This is the pressure tube of the oil cylinder that helps a robot's shoulder to carry its arm. A 32 mm long piston with seals for a 63 mm bore travels 226 mm inside it.

Measure from the floor of the lower end block's recess. The upper block's recess has its floor at 280 mm. Both recesses are 83 mm across and 12 deep. Four M12 tie rods draw the blocks together and clamp the tube between the floors; the rods leave a free circle of 105 mm round it, but the two oil vessels that lie along it, one on either side, leave only 90.

Oil stands on the rod's side at up to 275 bar in work, and a safety valve opens at 340. The other side breathes air. Neither oil nor dust may pass the joints at the ends. The outside is exposed to a dusty hall. We build 300 a year.

The tie rods take the end load, so the tube only has to hold pressure and pass the clamping force. Drawn S355 tube is enough, and leaves little to turn off.

The bore is ground to 63 for the piston's seals. Outside I take 85 mm, a wall of 11, which stays 2.5 mm clear of the vessels. The ends are turned to 82.95 over 14 mm, to enter the 83 recesses; being 2 mm longer than these are deep, they seat on the floors and not on the step.

Each end has an O-ring groove 5 mm from its face, 4 wide and 2.4 deep, for a 3 mm cord. Under it the wall is 7.6 mm, the thinnest place. At 340 bar the hoop stress there is 34 x (39.1² + 31.5²) / (39.1² − 31.5²) = 160 MPa, under half the yield.

Chamfers of 0.8 mm at the bore's mouths lead the piston in. The outside is painted between the steps only: the turned ends have just 0.05 mm of play in their recesses, so they and their grooves are masked.

The part in CadQuery (millimetres):

```python
"""Balancer barrel."""

import cadquery as cq

PLAY = 0.05  # a pilot under its bore
LEAD = 0.8  # lead-in chamfers
BARREL_BORE = 63
BARREL_D = 83
BARREL_Z = (115, 395)


def stepped(steps, edge=LEAD):
    """The outline of a shaft from its steps (diameter, from, to), with chamfered ends; a gap between two steps is a cone."""
    points = [(d / 2, z) for d, *ends in steps for z in ends]
    (r0, z0), (r1, z1) = points[0], points[-1]
    return [(r0 - edge, z0), (r0, z0 + edge), *points[1:-1], (r1, z1 - edge), (r1 - edge, z1)]


def bore_profile(d, z0, z1):
    return [(d / 2 + LEAD, z1), (d / 2, z1 - LEAD), (d / 2, z0 + LEAD), (d / 2 + LEAD, z0)]


BARREL_LENGTH, GROOVE = BARREL_Z[1] - BARREL_Z[0], (2.4, 4)  # depth and width for a cord of 3
BARREL_GROOVES = (5, BARREL_LENGTH - 5)


def o_ring_groove(d, z):
    deep, wide = GROOVE
    return (
        cq.Workplane("XY", origin=(0, 0, z - wide / 2))
        .circle(d / 2 + 1)
        .circle(d / 2 - deep)
        .extrude(wide)
    )


BARREL_STEPS = [(BARREL_D - PLAY, 0, 14), (BARREL_D + 2, 14, BARREL_LENGTH - 14), (BARREL_D - PLAY, BARREL_LENGTH - 14, BARREL_LENGTH)]


def make_balancer_barrel():
    barrel = (
        cq.Workplane("XZ")
        .polyline(stepped(BARREL_STEPS) + bore_profile(BARREL_BORE, 0, BARREL_LENGTH))
        .close()
        .revolve(360, (0, 0, 0), (0, 1, 0))
    )
    for z in BARREL_GROOVES:
        barrel = barrel.cut(o_ring_groove(BARREL_D, z))
    return barrel


result = make_balancer_barrel()
```
